A hydraulic jack keeps its spare oil in a ring-shaped space round its cylinder. This part is the outer wall of that space. Heights are from its lower rim.

- Below: the rim stands on a rubber packing, 101.2 mm inside and 108 mm outside.
- Above: a cap presses a second packing, 73 mm inside and 79.5 mm outside, on the part's top face at 148.9 mm. The cap's 73 mm skirt passes through.
- The cylinder inside is 72 mm across; a hub of 86 mm surrounds it up to 8.9 mm.
- Two handle pivots are fixed outside, on opposite sides at 116.9 mm, with their feet 106 mm apart.
- An 8 mm filler hole at the back, centred at 108.9 mm, with at least 0.37 l of oil below it.
- No oil pressure; clamping force, knocks and a partial vacuum as oil is drawn off. Outdoor use.
- 50,000 a year.

With no pressure inside, thin sheet is enough, and a drawn part has no seam to leak. I deep draw it from 2 mm DC01, 106 mm outside, in three stages, then trim it and pierce the holes.

The 102 mm inside leaves about 4100 mm² round the cylinder, which gives some 0.41 l below the filler hole. The wall is straight for 121 mm and then turns in on a 36 mm radius, which suits the draw and carries the clamping force down into the wall.

The top is cut square across that curve. Because the sheet is cut at a slant there, the rim is 2.9 mm wide, a better seat for the packing than the bare thickness. The opening is 73.4 mm, 0.2 mm clear of the skirt all round. Both rims are faced, because the length between them sets how far the packings are squeezed.

The part in FreeCAD (millimetres):

```python
"""Shell."""

import FreeCAD as App
import Part
from FreeCAD import Vector

SEAT_Z = 29.5
SHELL_D, SHELL_T, SHELL_TOP, SHOULDER_R, SHOULDER_Z = 106, 2, 180, 36, 152
PACKING_SET = 1.6
FILLER_D, FILLER_Z = 8, 140
SKIRT_D = 73
SHELL_Z = SEAT_Z + PACKING_SET
NECK_D = SKIRT_D + 0.4


def dome(inset):
    """The space inside the shell's outer face, less inset, with its top still closed."""
    height = SHOULDER_Z + SHOULDER_R - SHELL_Z - inset
    body = Part.makeCylinder(SHELL_D / 2 - inset, height)
    top_edges = [e for e in body.Edges if e.BoundBox.ZMin > height / 2]
    return body.makeFillet(SHOULDER_R - inset, top_edges)


below_top = Part.makeCylinder(SHELL_D, SHELL_TOP - SHELL_Z)
neck = Part.makeCylinder(NECK_D / 2, SHELL_TOP)
# filler hole
filler = Part.makeCylinder(
    FILLER_D / 2,
    2 * SHELL_T,
    Vector(0, SHELL_D / 2, FILLER_Z - SHELL_Z),
    Vector(0, -1, 0),
)

shell = dome(0).cut(dome(SHELL_T)).common(below_top).cut(neck).cut(filler)

result = shell
Part.show(result)
```
